Design the floor of a ventilated transformer case, which lets in cooling air for 880 W of losses, keeps out a 12.5 mm ball and joins the earth connections. It lies on two feet 83 mm above the ground and under two bridges 50 mm wide, which carry the core; M8 bolts clamp all three 248 mm left and right and 179 mm front and back of the centre, and the side walls stand 575 mm apart. At front and rear these walls turn inwards in flanges that pass the floor's corners, with 502 mm between the left and right flanges' edges and their inner faces 255.5 mm from centre. The front and rear panels end in tabs that lean 5° inwards towards the bottom, each held by two M6 screws 227 mm either side of centre and 69 mm above ground, where the tab's inner face is 255.5 mm from centre; an M6 earth strap lands 240 mm left and 108 mm forward, an M6 wire lug must be reachable from the front, and yearly need is 1,000.

Air is the main demand, since the bridges pass the core's weight straight down into the feet. Sheet of 1.5 mm DC01 is therefore enough, turret punched, folded and powder coated, with the paint masked at the earth points.

The inlet is 240 slots of 37 x 9 mm, about 0.076 m² in all. A 12.5 mm ball can't enter a 9 mm slot. Three slots at 14 mm pitch make a 37 mm square, so one cluster tool punches a group at a stroke. Alternate groups are turned 90°, and 5 mm webs remain throughout. The field stops 15.5 mm short of the bridges, and the plain strip in front of it takes the earth lug, 186 mm forward of centre.

Front and rear lips are folded down at the tabs' 5°, so the panels pull up flat against them. Each has two M6 clinch nuts, as a loose nut behind the lip would have to be held blind from below.

The part in build123d (millimetres):

```python
"""Floor pan."""

from math import cos, radians, sin
from build123d import *

UP = (0, 0, 1)
BOTH = (-1, 1)
M6_CLEAR = 6.6
M8_CLEAR = 9
SHEET = 1.5
DEPTH = 514
CLINCH_HOLE = 8.7
TAB_Z = 86
TAB_ANGLE = 5
TAB_L = 27
TAB_SCREW_X, TAB_SCREW_DROP = 227, 17
SLOT_L, SLOT_W, SLOT_PITCH = 37, 9, 14  # in groups of three; a 12.7 rod can't enter a slot
FOOT_H = 83
PAN_W, PAN_D, PAN_LIP_W = 572, 502, 490
PAN_COLUMNS, PAN_ROWS, PAN_PITCH = 10, 8, 42
BRIDGE_X = 248
BASE_BOLT_Y = 179
EARTH_LUG_AT = (25, -186)
STRAP_FOOT = (-240, -108)
TAB_WAY = Vector(0, -cos(radians(TAB_ANGLE)), -sin(radians(TAB_ANGLE)))
TAB_DOWN = Vector(0, sin(radians(TAB_ANGLE)), -cos(radians(TAB_ANGLE)))
TAB_ROOT = Vector(0, -(DEPTH + SHEET) / 2, TAB_Z)
TAB_SCREWS = [TAB_ROOT + TAB_DOWN * TAB_SCREW_DROP + TAB_WAY * SHEET / 2 + (s * TAB_SCREW_X, 0, 0) for s in BOTH]


def seat(point, way):
    """A place on a face, its z pointing away from the work."""
    return Plane(origin=point, z_dir=way).location


def bent(middle_line, thickness, radius=None):
    """The section of a bent sheet."""
    with BuildSketch(mode=Mode.PRIVATE) as section:
        with BuildLine():
            FilletPolyline(*middle_line, radius=(radius or thickness) + thickness / 2)
        trace(line_width=thickness)
    return section.sketch


def slot_group():
    with BuildSketch(mode=Mode.PRIVATE) as group:
        with GridLocations(SLOT_PITCH, 0, 3, 1):
            SlotOverall(SLOT_L, SLOT_W, rotation=90)
    return group.sketch


PAN_NUTS = [Rot(Z=turn) * seat(at - TAB_WAY * 2 * SHEET, -TAB_WAY) for turn in (0, 180) for at in TAB_SCREWS]
PAN_GROUPS = [((i - (PAN_COLUMNS - 1) / 2) * PAN_PITCH, (j - (PAN_ROWS - 1) / 2) * PAN_PITCH, 90 * ((i + j) % 2))
              for j in range(PAN_ROWS) for i in range(PAN_COLUMNS)]  # x, y, angle: a basket weave

lip = TAB_ROOT - TAB_WAY * SHEET  # the lips lie behind the panels' tabs
z = FOOT_H + SHEET / 2
corner, tip = lip + TAB_DOWN * ((z - lip.Z) / TAB_DOWN.Z), lip + TAB_DOWN * TAB_L
with BuildPart() as pan:
    with BuildSketch(Plane.YZ):
        add(bent([(tip.Y, tip.Z), (corner.Y, z), (-corner.Y, z), (-tip.Y, tip.Z)], SHEET))
    extrude(amount=PAN_LIP_W / 2, both=True)
    with Locations((0, 0, z)):
        Box(PAN_W, PAN_D, SHEET)
    with Locations(PAN_NUTS):
        Hole(CLINCH_HOLE / 2, 2 * SHEET)
    with BuildSketch(Plane.XY.offset(FOOT_H)):
        with Locations([Location((x, y), angle) for x, y, angle in PAN_GROUPS]):
            add(slot_group())
        with GridLocations(2 * BRIDGE_X, 2 * BASE_BOLT_Y, 2, 2):
            Circle(M8_CLEAR / 2)
        with Locations(EARTH_LUG_AT, STRAP_FOOT):
            Circle(M6_CLEAR / 2)
    extrude(amount=SHEET, dir=UP, mode=Mode.SUBTRACT)

result = pan.part
```
